A small screwdriver is wanted for slotted screws that take a 0.6 x 3.5 tip to ISO 2380. It lives in the middle of a stack of folding tools in a plier handle, with 2 mm between its washers.

With the tool shut and its 4.9 post as origin, x runs to the tip and y to the open side:
- the folded pliers lie below a line from (48, 0) to (21, -8);
- the outer tools of the stack reach y = 6.8, and a thumbnail must catch this one above them, near x = 25;
- a shut-stop pin, 2.5 across, is at (10.5, -3.3);
- a 1 mm leaf spring from (16, -7.2) passes 6.4 from the post's axis, ends 3.8 past that point and lifts by up to 0.5. It holds the tool shut, and open at 180 degrees.

It is turned by hand and rinsed after salt water. 50,000 a year.

The standard fixes the tip, so the work is in getting at it. I keep the driver short, 35 from the post, and set it high: its spine runs at y = 7.7 up to x = 22, and at 7.2 from 25 to 29. That stands 0.4 to 0.9 above the outer tools, but a plain spine is smooth and faces the way the tool swings open, so a nail has nothing to lift it by. The spine therefore bears a lug that rises to y = 10 near x = 25, 3.2 above the outer tools, with its front undercut by 1.5 for the nail. The blade is also well clear of the folded pliers.

It is blanked from 2 mm 420 stainless and hardened to 50 HRC, because the tip is thin. Both faces are then ground at 7 degrees down to 0.6 at the end. The taper is under 6 long, so the shank keeps its full thickness.

At the post, a round cam of 6.9 sits between two flats at 6.4. The leaf climbs 0.5 and drops at each end of the swing. A kick lands on the pin when shut, and a shoulder 1.5 high meets the leaf's end when open.

The model, in FreeCAD:

```python
"""Flat driver."""

import math
import FreeCAD as App
import Part
from FreeCAD import Vector

BORE_D = 5
PIVOTS = 86
SHEET = 1
BEND_R = 1.5
LEAF_PAST = 3.8
LEAF_ROOT = 70
PIN_D = 2.5
REST_ARM, REST_RISE = 10.5, 2.4  # the shut implements land on the rear pin, this far ahead of their post and above the bend
WEB, CAM = 8.2, 6.9
CAM_LIFT, SHOULDER, KICK, BASE_RELIEF = 0.5, 1.5, 12.2, 0.4
BLADE_T = 2
DRIVER_TIP = 35  # 0.6 x 3.5, ISO 2380
HALF_LAND, GRIND = 0.3, 7

LUG = [(22, 7.7, 1), (24, 10, 1), (26.5, 10, 0.4), (24, 7.2, 0.4)]  # for a thumbnail, above the outer tools; undercut by 1.5 once rounded

# from the spine round the tip
BLADE = [*LUG, (29, 7.2, 5), (DRIVER_TIP, 6.3, 0.4), (DRIVER_TIP, 2.8, 0.4), (28.3, 2.1, 1),
         (22, 4.4, 10), (14.5, 3.5, 2.5), (14.3, -0.5, 1), (16.5, -2.2, 0.8), (13.5, -4.2, 1)]


def rounded(corners):
    """A path of lines and tangent arcs through corners."""
    path = []
    last = Vector(*corners[0][:2])
    for before, (x, y, *radius), after in zip(corners, corners[1:], corners[2:]):
        corner = Vector(x, y)
        if radius:
            into = (corner - Vector(*before[:2])).normalize()
            out = (Vector(*after[:2]) - corner).normalize()
            half = into.getAngle(out) / 2
            reach = radius[0] * math.tan(half)
            start, end = corner - into * reach, corner + out * reach
            middle = corner + (out - into).normalize() * (radius[0] / math.cos(half) - radius[0])
            path.append(Part.LineSegment(last, start).toShape())
            path.append(Part.Arc(start, middle, end).toShape())
            last = end
        else:
            path.append(Part.LineSegment(last, corner).toShape())
            last = corner
    path.append(Part.LineSegment(last, Vector(*corners[-1][:2])).toShape())
    return path


def turned(corners, angle):
    c, s = math.cos(math.radians(angle)), math.sin(math.radians(angle))
    return [(x * c - y * s, x * s + y * c, *radius) for x, y, *radius in corners]


# The leaf's length from its root to the cam, its slope where it lies on the cam, and how far it drops onto a flat
run, rise = PIVOTS - LEAF_ROOT, WEB - SHEET
length = math.sqrt(run**2 + rise**2 - CAM**2)
slope = math.degrees(math.atan2(rise, run) - math.atan2(CAM, length))
drop = math.degrees(CAM_LIFT / length)

# The base has a cam between two flats, a shoulder for the leaf's end and a kick for the rear pin.
# The flat that shuts it is relieved, so that the leaf bears on its corner and keeps the kick on the pin
flat, lean = CAM - CAM_LIFT, -slope - drop
arm = math.sqrt(CAM**2 - flat**2)
seat = SHEET + BEND_R - WEB + REST_RISE + PIN_D / 2
corners = [
    *turned([(-arm, flat), (LEAF_PAST, flat), (LEAF_PAST, flat + SHOULDER)], lean),
    *BLADE,
    (KICK, seat, 0.8), (REST_ARM - 2, seat, 1.5),
    *turned([(arm + 1, BASE_RELIEF - flat, 3), (-arm, -flat)], lean),
]
cam = Part.Arc(Vector(*corners[-1]), Vector(*turned([(-CAM, 0)], lean)[0]), Vector(*corners[0]))
outline = Part.Wire([*rounded(corners), cam.toShape()])
blank = Part.Face(outline).extrude(Vector(0, 0, BLADE_T))
blank = blank.cut(Part.makeCylinder(BORE_D / 2, BLADE_T))

# What a wheel grinds off each face toward the tip
reach, grade = 8, math.tan(math.radians(GRIND))
land = BLADE_T / 2 + HALF_LAND
profile = Part.makePolygon([
    Vector(DRIVER_TIP + 1, 0, land - grade),
    Vector(DRIVER_TIP - reach, 0, land + reach * grade),
    Vector(DRIVER_TIP + 1, 0, land + reach * grade),
    Vector(DRIVER_TIP + 1, 0, land - grade),
])
bevel = Part.Face(profile).extrude(Vector(0, 9, 0))

result = blank.cut(bevel).cut(bevel.mirror(Vector(0, 0, BLADE_T / 2), Vector(0, 0, 1))).removeSplitter()
Part.show(result)
```
